The fixed base of a light robotic arm, between its bench and its first joint, which turns about the vertical.

The datum is the bench's top face on the joint's axis; angles are from the bench's outrigger.

- Bench: eight M4 threads on a 74 mm circle, the first at 0°, and two 4 mm dowels on the same circle at 157.5° and 337.5°. Other screw heads begin 79 mm from the axis. A 40 mm hole lets a cable up.
- Joint: its face rests at 99 mm. A 57 mm spigot, eight M2.5 threads on a 52 mm circle (the first at 7.5°) and a 2.5 mm dowel at 120° face down.
- A 40 mm disc stands 2.5 mm below that face, and a 26 mm motor hangs 95 mm below it.
- Loads: 49 N·m of tilt and 15 N·m about the axis if the tool jams.
- The arm's mass counts. Two a year.

The motor hangs inside, so the pedestal is a hollow cone turned from 7075-T6 bar. It widens from 45 mm at the neck to 56 mm at the foot, with a wall of 2.2 to 2.5 mm. At the neck, 49 N·m gives 49,000 / 3,360 = 15 MPa. The wall is thus set by turning and handling, not by strength.

The joint's threads face down, and the motor blocks the inside. The screws therefore go in from outside, under a 61 mm top flange that overhangs the neck by 8 mm. Their heads clear the neck by about 1 mm, and a key's short arm turns them.

The flange is 3.5 mm thick under a recess 1 mm deep that centres the joint. A 41 mm bore clears the disc.

The 96 mm foot is 4 mm thick. Tilt pulls its worst screw with 4 × 49,000 / (8 × 74) = 330 N, which is little for an M4. Dowel holes are reamed 0.03 mm over, so the pedestal lifts off by hand. With two dowels 180° apart it could also go back on half a turn out, and the joint's stops and its angle reading would then be 180° wrong. The foot therefore has its dowel holes at 22.5° and 157.5°, which leaves only one way on. The bench's designer is asked to move the dowel at 337.5° to 22.5° before the bench is drilled.

The model, in CadQuery:

```python
"""Pedestal."""

import math
import cadquery as cq

SHOULDER_H = 173  # bench top to J2
SHOULDER_FOOT = 33  # J2 to the face on J1's housing
LEAD = 0.3  # lead-in chamfer
CLEAR = {2.5: 2.7, 4: 4.5}  # ISO 273
PILOT = 1  # the hub's land sits this deep in its link
HUB_SCREWS = 8
DOWEL_D = 2.5
DOWEL_ROOM = 0.03  # pedestal and links go over pressed dowels, with holes that are reamed this much over

# the large joint
LENGTH = 41
LAND = 57  # the hub's pilot land
BACK_BORE = 40
HUB_THREAD, HUB_CIRCLE = 2.5, 52
WALL = 3.5  # flanges of the links
HUB_TURN = -60  # the hub in the middle of J1's travel

J1_H = SHOULDER_H - SHOULDER_FOOT - LENGTH
FOOT_D, FOOT_T, FOOT_CIRCLE, FOOT_SCREWS, FOOT_DOWELS = 96, 4, 74, 8, (22.5, 157.5)  # dowels not opposite each other: the foot fits one way only
FOOT_EDGE = 0.4  # chamfer on the foot's upper edge
CONE_D, NECK_D, CONE_WALL, TOP_D = 56, 45, 2.2, 61
MOTOR_WAY = BACK_BORE + 1  # clears the motor adapter, which only the hub centres


def spots(angles, d):
    return [(d / 2 * math.cos(math.radians(a)), d / 2 * math.sin(math.radians(a))) for a in angles]


top, neck, rim = J1_H - WALL, J1_H - WALL - 4, J1_H + PILOT
foot, cone_bore, bore = FOOT_D / 2, CONE_D / 2 - CONE_WALL, BACK_BORE / 2
flange, land, way = TOP_D / 2, LAND / 2, MOTOR_WAY / 2

pedestal = (
    cq.Workplane("XZ")
    .polyline([
        # foot
        (cone_bore, LEAD), (cone_bore + LEAD, 0),
        (foot - LEAD, 0), (foot, LEAD),
        (foot, FOOT_T - FOOT_EDGE), (foot - FOOT_EDGE, FOOT_T),
        # cone and neck
        (CONE_D / 2, FOOT_T), (NECK_D / 2, neck), (NECK_D / 2, top),
        # flange with the pilot for the hub
        (flange - LEAD, top), (flange, top + LEAD),
        (flange, rim - LEAD), (flange - LEAD, rim),
        (land + LEAD, rim), (land, rim - LEAD), (land, J1_H),
        # bore
        (way + LEAD, J1_H), (way, J1_H - LEAD),
        (way, top + LEAD), (bore, top - LEAD),
        (bore, neck), (cone_bore, FOOT_T),
    ])
    .close()
    .revolve(360, (0, 0), (0, 1))
)

# bench screws and dowels
bench_holes = (
    cq.Workplane("XY")
    .polarArray(FOOT_CIRCLE / 2, 0, 360, FOOT_SCREWS)
    .circle(CLEAR[4] / 2)
    .extrude(FOOT_T)
)
bench_dowels = (
    cq.Workplane("XY")
    .pushPoints(spots(FOOT_DOWELS, FOOT_CIRCLE))
    .circle((4 + DOWEL_ROOM) / 2)
    .extrude(FOOT_T)
)

# hub screws and dowel
hub_holes = (
    cq.Workplane("XY", origin=(0, 0, top))
    .polarArray(HUB_CIRCLE / 2, HUB_TURN + 180 / HUB_SCREWS, 360, HUB_SCREWS)
    .circle(CLEAR[HUB_THREAD] / 2)
    .extrude(WALL)
)
hub_dowel = (
    cq.Workplane("XY", origin=(0, 0, top))
    .pushPoints(spots([HUB_TURN + 180], HUB_CIRCLE))
    .circle((DOWEL_D + DOWEL_ROOM) / 2)
    .extrude(WALL)
)

result = pedestal.cut(bench_holes).cut(bench_dowels).cut(hub_holes).cut(hub_dowel)
```
